A belt curve is driven by a gearmotor that hangs beneath it and turns the curve's cone by a chain. This bracket holds the gearmotor.

Positions in mm from the cone's axis, in the chain's plane: x along the conveyor, y down.
- Support: the upright side of a 45 mm square tube at x = 0, from y = 64 to 109, its corners rounded by 4. Its wall is 2 mm, and it runs back from the bracket on the gearmotor's side.
- Rail overhead: underside at y = 49.
- Gearmotor: shaft 279.4 from the cone's axis, 30 degrees below horizontal; flange with a 60 mm spigot and eight M8 threads on a 90 mm circle; 8.8 kg.
- Chain: 56 links of 12.7, running 14 in front of the bracket. It stretches, and must be tightened.
- Chain guard: M6 screws at (29, 180) and (291, 180).
- Earth stud: M5, welded on the gearmotor's side at (100, 80).
- Rated torque 39 N m, peak 58.5 N m, on a sprocket of 24.5 mm pitch radius; the lower strand pulls.

20 a year.

Chain pull sizes this bracket: 39 / 0.0245 = 1,590 N. It is a plate of 6 mm S235, 305 × 148 mm, its end edge welded to the tube's side and its top 3 mm under the rail, with two gussets behind.

The weld is the weakest place. The pulling strand passes 51 mm from it, so 80 N m acts in the plate's plane: over the tube's flat, 37 × 6 mm, that is 59 MPa. The chain also runs 17 mm off the plate's middle, which adds 23 N m sideways, 105 MPa. On the plate's edge alone that makes about 165 MPa of bending at rated torque, against 235. At peak torque it is half as much again, about 247 MPa, and the edge would yield.

So two level gussets, 50 × 50 × 6 mm, stand in the corner between the plate's back and the tube's side. They lie 3 mm inside the top and the bottom of the tube's flat, which leaves a seat for their outer fillets. Sideways the joint is then 56 mm deep. Its middle lies 37 mm from the chain, but the 77 N m that this makes at the peak is only 10 MPa. With at most 90 MPa in the plate's plane, that is about 100 MPa. Where the gussets end, the plate is 148 mm high, and 35 N m sideways bends it by 40 MPa.

The tube's wall is only 2 mm, but the gussets spread the load over 31 × 56 mm of it. By the yield-line formula for square tubes it bears 235 × 2² × (152 + 123) N mm, about 260 N m, in the plate's plane; the peak brings 120.

The spigot's hole and four screw holes are slots along the chain's line, with 6 mm of travel. Moving out 3 mm from the middle takes up 6 mm of chain, 0.8 %. I use four of the eight flange threads, those whose screw heads clear the strands.

Plate and gussets are laser cut, slots included; the guard's two M6 holes are drilled and tapped in a jig. The gussets are welded on the plate before it goes on the tube. It is coated with the frame, the earth stud masked.

CAD program (build123d, mm):

```python
"""Left drive plate."""

from build123d import *

CLEAR = {4: 4.5, 5: 5.5, 6: 6.6, 8: 9, 10: 11}  # clearance holes by thread
CHAIN_PITCH = 12.7
LEFT_DRIVE = dict(name="Left", chain="Long", pitches=22, angle=30, plate=(0, 305, 52), guard=(15, 305, 55), low=200, hand=-1, earth=(100, 80))
DRIVE_PLATE_T = 6
CHAIN_SLACK = 6
DRIVE_EAR_H = 40
GUSSET, GUSSET_Y = 50, (74, 99)  # legs of the gussets, and the heights of their middles on the tube's flat
GUARD_IN = 6
GUARD_SCREW_IN = 14
GEAR_PCD = 90
GEAR_PILOT = 60
CUT = Mode.SUBTRACT
Z = Vector(0, 0, 1)
SIDES = (-1, 1)


def at(origin, z_dir=Z, x_dir=None):
    """A place whose own Z and X point along the given ways."""
    return Plane(origin=origin, x_dir=x_dir, z_dir=z_dir).location


def holes(points, d, normal=Z, depth=None):
    """Drills the part that is being built at these points of a face."""
    with Locations(*[at(Vector(p), normal) for p in points]):
        Hole(d / 2, depth)


def gear_centre(drive):
    """The gearmotor's shaft, seen from the cone's axis: X along the conveyor, Y down."""
    return Vector(drive["pitches"] * CHAIN_PITCH, 0).rotate(Axis.Z, drive["angle"])


def gear_screws(drive):
    """Those four of the flange's eight holes that lie clear of the chain."""
    first = 22.5 if drive["angle"] < 45 else 67.5
    return [gear_centre(drive) + Vector(GEAR_PCD / 2, 0).rotate(Axis.Z, first + 90 * k) for k in range(4)]


def guard_screws(drive):
    return [(x - s * GUARD_SCREW_IN, drive["low"] - GUARD_IN - GUARD_SCREW_IN) for x, s in zip(drive["guard"], SIDES)]


drive = LEFT_DRIVE

x0, x1, top = drive["plate"]
with BuildPart() as plate:
    with BuildSketch():
        with Locations((x0, top)):
            Rectangle(x1 - x0, drive["low"] - top, align=Align.MIN)
            if "ear" in drive:
                Rectangle(x0 - drive["ear"], DRIVE_EAR_H, align=(Align.MAX, Align.MIN))
        with Locations(gear_centre(drive)):  # the slots take up the chain's slack
            SlotCenterToCenter(CHAIN_SLACK, GEAR_PILOT + 0.4, drive["angle"], mode=CUT)
        with Locations(*gear_screws(drive)):
            SlotCenterToCenter(CHAIN_SLACK, CLEAR[8], drive["angle"], mode=CUT)
    extrude(amount=DRIVE_PLATE_T)
    holes(guard_screws(drive), 6)
    for y in GUSSET_Y:  # on the gearmotor's side, against the tube; they take the sideways bending
        with BuildSketch(Plane.XZ.offset(-y)):
            Polygon((0, DRIVE_PLATE_T), (GUSSET, DRIVE_PLATE_T), (0, DRIVE_PLATE_T + GUSSET), align=None)
        extrude(amount=DRIVE_PLATE_T / 2, both=True)

result = plate.part
```
